- Two of these, 65 mm apart in height, form the parallel links that carry a scrubber's brush deck.
- Datum: front pivot axis and the machine's centre line. Rear pivot 140 mm behind. All pins are 12 mm, with 224.4 mm between their clips.
- Chassis plates at the front and deck plates at the rear stand between the link's sides. With their bush flanges they reach 106.5 mm from the centre line; they extend 22 mm behind the front pivot and 16 mm ahead of the rear one, and also run on below the pins.
- On the upper link an actuator lifts with 750 N at a pin 70 mm behind the datum. Its eye can reach 22 mm below that pin.
- The deck must not rack sideways.
- Wet. 800 a year.

To keep the deck from racking, left and right sides must act as one, so each link is a single U folded from 5 mm S235 rather than two loose bars. The sides stand between 107 and 112 mm from the centre line: 0.5 mm clear of the bush flanges and 0.2 mm inside the clips.

The crosspiece can only lie between the chassis and deck plates. It is 60 mm long and leaves 18 mm to the front plates and 24 mm to the rear ones. Its upper face is 24 mm and its underside 29 mm below the pins. The actuator's eye ends at 22 mm; with the upper face just there, paint and a folding tolerance of some 0.5 mm would let the eye strike it. So the crosspiece lies 2 mm lower.

The lift bends the sides with 750 N × 140 mm / 4 = 26 N m. At the middle hole the upper 28 mm of the two sides alone have 1,200 mm³, so the stress stays below 22 MPa. Both links have the middle holes, so one part serves for both. All six are reamed in a jig.

The part in build123d (millimetres):

```python
"""Link frame."""

import math
from build123d import *

FRAME_Y = 112
LINK = 140
PIN_D = 12


def outline_face(points, plane=Plane.XY):
    """A flat face through corners (u, v) or (u, v, radius)."""
    pts, edges, ends = [Vector(*p[:2]) for p in points], [], []
    for k, (p, c) in enumerate(zip(points, pts)):
        a, b = (pts[k - 1] - c).normalized(), (pts[(k + 1) % len(pts)] - c).normalized()
        radius, half = p[2] if len(p) > 2 else 0, math.radians(a.get_angle(b)) / 2
        ends.append((c + a * (radius / math.tan(half)), c + b * (radius / math.tan(half))))
        if radius:
            edges.append(Edge.make_three_point_arc(ends[-1][0], c + (a + b).normalized() * (radius / math.sin(half) - radius), ends[-1][1]))
    edges += [Edge.make_line(p[1], q[0]) for p, q in zip(ends, ends[1:] + ends[:1]) if (p[1] - q[0]).length > 1e-6]
    return Face(Wire(edges)).moved(plane.location)


def rect(u0, v0, u1, v1, radius=0):
    return [(u0, v0, radius), (u1, v0, radius), (u1, v1, radius), (u0, v1, radius)]


def slot(u, v, length, width):
    return rect(u - length / 2, v - width / 2, u + length / 2, v + width / 2, min(length, width) / 2)


def folded(path, t, r):
    """The section of a bent sheet: one face runs along the path, the metal lies to its left, bends have the inner radius r."""
    pts = [Vector(*p) for p in path]
    left = [Vector(0, 0, 1).cross(b - a).normalized() for a, b in zip(pts, pts[1:])]
    turns = [m.cross(n).Z for m, n in zip(left[:1] + left, left + left[-1:])]
    other = [p + (m + n) * (t / (1 + m.dot(n))) for p, m, n in zip(pts, left[:1] + left, left + left[-1:])]
    radius = lambda turn: 0 if abs(turn) < 1e-9 else r + t * (turn > 0)
    return [(p.X, p.Y, radius(k)) for p, k in zip(pts, turns)] + [(p.X, p.Y, radius(-k)) for p, k in zip(other, turns)][::-1]


def pad(points, plane, start, end, mode=Mode.ADD):
    extrude(outline_face(points, plane.offset(start)), end - start, dir=plane.z_dir, mode=mode)


def pad_x(points, x0, x1, mode=Mode.ADD):
    pad(points, Plane.YZ, x0, x1, mode)


def pad_y(points, y0, y1, mode=Mode.ADD):
    pad(points, Plane.XZ, -y1, -y0, mode)


def hole(at, way, d, depth, kind="plain"):
    """A hole from a point along a direction; kind: plain, drill, pilot (blind), tap, ream, sink (for a countersunk head) or chamfer (its mouth broken by 1)."""
    return Vector(at), Vector(way).normalized(), d, depth, kind


def mouth(d, kind):
    """The diameter to which a hole is countersunk."""
    return {"sink": 2.24 * math.floor(d), "chamfer": d + 2}.get(kind)


def drill(holes):
    for at, way, d, depth, kind in holes:
        if head := mouth(d, kind):
            add(Solid.make_cone(head / 2, d / 2, (head - d) / 2, Plane(at, z_dir=way)), mode=Mode.SUBTRACT)
    add([Solid.make_cylinder(d / 2, depth, Plane(at, z_dir=way)) for at, way, d, depth, _ in holes], mode=Mode.SUBTRACT)


Y = Vector(0, 1, 0)


def across(points, d, y, depth, kind="plain"):
    return [hole((x, y, z), Y, d, depth, kind) for x, z in points]


LINK_HOLES = [h for y in (-FRAME_Y, FRAME_Y - 5) for h in across([(0, 0), (-LINK / 2, 0), (-LINK, 0)], PIN_D, y, 5, "ream")]

with BuildPart() as link:
    pad_x(folded([(-FRAME_Y, 0), (-FRAME_Y, -29), (FRAME_Y, -29), (FRAME_Y, 0)], 5, 5), -100, -40)  # its upper face is 2 clear of the actuator's eye
    for y in (-FRAME_Y, FRAME_Y - 5):
        pad_y(slot(-LINK / 2, 0, LINK + 28, 28), y, y + 5)
    drill(LINK_HOLES)

result = link.part
```
